This part closes the front of a small tracked robot's body, an open tray of 1 mm stainless sheet. One is needed a year. Datum: middle of the nose's front face, level with the underside of the tray's floor, x left, y rearward, z up, in mm.

- The tray's walls have their inner faces at x = ±134; its floor's top is z = 1.
- Three lid hinges fix behind the front at x = 0 and ±94, z = 127, each by two 3.2 mm rivets 18 apart. The lid's lip ends at z = 132.8.
- A block carrying a track axle stands on the floor at each side, x = 122 to 133, from y = 7 rearward. The 1 mm between block and wall must be filled where they are screwed together: M5 at (y, z) = (17, 46), (55, 48) and (37, 60).
- The axle's 12 mm spigot at (37, 20), and three M5 screws 16 from it at 90°, 210° and 330°, slide 3 each way in y.
- Each belt can pull its axle rearward with 1100 N.
- It meets rubble, dry and dusty.

The plate has three jobs: to shut the front, to carry the lid's hinges, and to pack the gap at the axle blocks. One folded piece of 1 mm 304 does all three, laser-cut and bent.

Its side flanges run back to y = 78, past the axle, so the wall is 2 mm thick where the screws clamp. They carry the same slots as the axle needs: 12.4 mm wide for the spigot, 5.5 mm for the screws, each with 6 mm of travel. Above the screws the flanges slope from z = 132 down to 66, which saves sheet where nothing is fixed.

A floor flange reaches back to y = 15 and takes four 3.2 mm rivets; two more hold each side. The floor flange is notched round the blocks, which must stand on the floor itself. The side flanges start at z = 3.5, clear of the lower bend. The front ends at z = 132, 0.8 mm below the lid's lip.

The model, in build123d:

```python
"""Nose plate."""

from build123d import *

WIDTH = 270
SHEET = 1
BEND_R = 1
BEND_OUT = BEND_R + SHEET
HALF = WIDTH / 2
WALL_IN = HALF - SHEET
FLANGE_W = 14
FLANGE_GAP = 0.5  # between a flange's end and the bend beside it
FLANGE_LOW = SHEET + BEND_OUT + FLANGE_GAP  # where the side flanges begin
FOOT_HALF = WALL_IN - BEND_OUT - FLANGE_GAP
NOSE_TOP = 132
CHEEK_L, CHEEK_H = 78, 66  # the nose's side flanges run back past the idler axle
CLEAR = {3: 3.4, 4: 4.5, 5: 5.5, 6: 6.6}
RIVET_HOLE = 3.3
SIDES = (1, -1)  # left, right
NOSE_RIVETS = [(CHEEK_L - 7, z) for z in (36, 56)]  # y, z
FLOOR_RIVET_X = (-105, -35, 35, 105)
NOSE_FLOOR_RIVETS = [(x, 8) for x in FLOOR_RIVET_X]
HINGE_X, HINGE_RIVET_PITCH = (-94, 0, 94), 18
HINGE_NOSE_Z = 127
HINGE_RIVET_X = [x + s * HINGE_RIVET_PITCH / 2 for x in HINGE_X for s in SIDES]
AXLE_Z, IDLER_Y = 20, 37
TENSION_TRAVEL = 6
SPIGOT_CLEAR = 12.4
STUB_BOLT_R, STUB_BOLT_START = 16, 90
STUB_BOLTS = [(p.position.X, p.position.Y) for p in PolarLocations(STUB_BOLT_R, 3, STUB_BOLT_START)]
COLLAR_T = 12
STRUT_AT = (0, 40)
BLOCK_T = COLLAR_T - SHEET  # thickness of the axle block, which lies against the side flange
BLOCK_FRONT = 30
BLOCK_WALL_BOLTS = [(-20, 26), (18, 28)]
BLOCK_X = WALL_IN - SHEET - BLOCK_T / 2


def front_plane(y):
    """Sketch in x and z at y; its normal points forward."""
    return Plane.XZ.offset(-y)


def shifted(points, at):
    return [(at[0] + x, at[1] + y) for x, y in points]


def folded(plane, *outside, thickness=SHEET, inner_r=BEND_R):
    """The section of a sheet whose outer face runs through the points, bending square to the left at each."""
    points = [Vector(p) for p in outside]
    runs = [(b - a).normalized() for a, b in zip(points, points[1:])]
    lefts = [Vector(-run.Y, run.X) for run in runs]
    with BuildSketch(plane) as section:
        with BuildLine():
            for radius, depth in ((inner_r + thickness, 0), (inner_r, thickness)):
                here = points[0] + lefts[0] * depth
                for corner, before, after in zip(points[1:-1], lefts, lefts[1:]):
                    centre = corner + (before + after) * (inner_r + thickness)
                    Line(here, centre - before * radius)
                    here = centre - after * radius
                    ThreePointArc(centre - before * radius, centre - (before + after).normalized() * radius, here)
                Line(here, points[-1] + lefts[-1] * depth)
            for end in (0, -1):
                Line(points[end], points[end] + lefts[end] * thickness)
        make_face()
    return section.sketch


def holes(plane, points, diameter):
    with BuildSketch(plane) as pattern:
        with Locations(*points):
            Circle(diameter / 2)
    return pattern.sketch


def tension_slots(plane, axle=(IDLER_Y, AXLE_Z)):
    with BuildSketch(plane) as slots:
        with Locations(axle):
            SlotCenterToCenter(TENSION_TRAVEL, SPIGOT_CLEAR)
            with Locations(*STUB_BOLTS):
                SlotCenterToCenter(TENSION_TRAVEL, CLEAR[5])
    return slots.sketch


BLOCK_WALL_HOLES = shifted([*BLOCK_WALL_BOLTS, STRUT_AT], (IDLER_Y, AXLE_Z))

with BuildPart() as nose:
    section = folded(Plane.XY.offset(FLANGE_LOW), (-WALL_IN, CHEEK_L), (-WALL_IN, 0), (WALL_IN, 0), (WALL_IN, CHEEK_L))
    extrude(section, NOSE_TOP - FLANGE_LOW, dir=(0, 0, 1))
    extrude(folded(Plane.YZ, (0, NOSE_TOP), (0, SHEET), (FLANGE_W + SHEET, SHEET)), FOOT_HALF, both=True)
    with BuildSketch(Plane.YZ):
        Polygon((FLANGE_W, NOSE_TOP), (CHEEK_L, CHEEK_H), (CHEEK_L, NOSE_TOP), align=None)
    extrude(amount=HALF, both=True, mode=Mode.SUBTRACT)
    with Locations(*[(s * BLOCK_X, IDLER_Y - BLOCK_FRONT - FLANGE_GAP, SHEET) for s in SIDES]):  # the idler blocks stand on the floor
        Box(BLOCK_T + 2 * FLANGE_GAP, FLANGE_W, SHEET, align=(Align.CENTER, Align.MIN, Align.MIN), mode=Mode.SUBTRACT)
    extrude(holes(Plane.YZ, NOSE_RIVETS, RIVET_HOLE), HALF, both=True, mode=Mode.SUBTRACT)
    extrude(holes(Plane.YZ, BLOCK_WALL_HOLES, CLEAR[5]), HALF, both=True, mode=Mode.SUBTRACT)
    extrude(tension_slots(Plane.YZ), HALF, both=True, mode=Mode.SUBTRACT)
    extrude(holes(Plane.XY, NOSE_FLOOR_RIVETS, RIVET_HOLE), 2 * SHEET, mode=Mode.SUBTRACT)
    extrude(holes(front_plane(0), [(x, HINGE_NOSE_Z) for x in HINGE_RIVET_X], RIVET_HOLE), -SHEET, mode=Mode.SUBTRACT)

result = nose.part
```
